- Axle of one small free-running roller in a rover's wheel; 240,000 a year.
- Lengths are along the pin, from the roller's middle, in mm.
- Roller: slides on from one end of the pin; bore 1.6 at its narrowest, in the middle.
- One support: a blind drilled hole in ABS, diameter 1.5, from 11.4 to 12.85, then a 118° drill cone.
- Other support: a seat 1.54 wide from 11.4, closed by a wall at 12.62. It is added last.
- Until then the pin must stand in the blind hole alone, at its angle, while the roller goes on.
- Worst load 1.54 N, at the middle. Indoor air and damp hands.

The load is small: 1.54 N over a span of 22.8 mm gives 8.8 N·mm, which is 26 MPa in a 1.5 mm pin. Stainless 304 carries that easily and won't rust against the roller.

What shapes the pin is that it must stand alone. One end has a knurl 1.4 mm long and 1.56 mm over its crests, so it presses into the 1.5 mm hole with 0.06 mm of interference. It still passes the roller's 1.6 mm bore.

A length of 25.5 mm lets the knurled end seat at the drill cone, while the other end reaches 12.5 mm and stops 0.12 mm short of its wall. Both ends have a 0.3 mm chamfer, to start the press fit and to lead the roller on.

At 240,000 a year, pins are cut from wire and chamfered in one blow rather than turned. Tumbling takes off the burrs.

CAD program (CadQuery, mm):

```python
"""Roller pin."""

import cadquery as cq

PIN_D = 1.5
PIN_L = 25.5
PIN_CHAMFER = 0.3
PIN_KNURL_D = 1.56
PIN_KNURL_L = 1.4


def make_pin():
    """Its end at -z has a rolled knurl, drawn over the crests. The origin is the pin's middle, 0.25 mm from the roller's middle toward the knurl."""
    end = cq.Workplane("XY", origin=(0, 0, -PIN_L / 2))
    knurl = end.circle(PIN_KNURL_D / 2).extrude(PIN_KNURL_L)
    return (
        end.circle(PIN_D / 2)
        .extrude(PIN_L)
        .union(knurl)
        .faces("<Z or >Z")
        .edges()
        .chamfer(PIN_CHAMFER)
    )


result = make_pin()
```
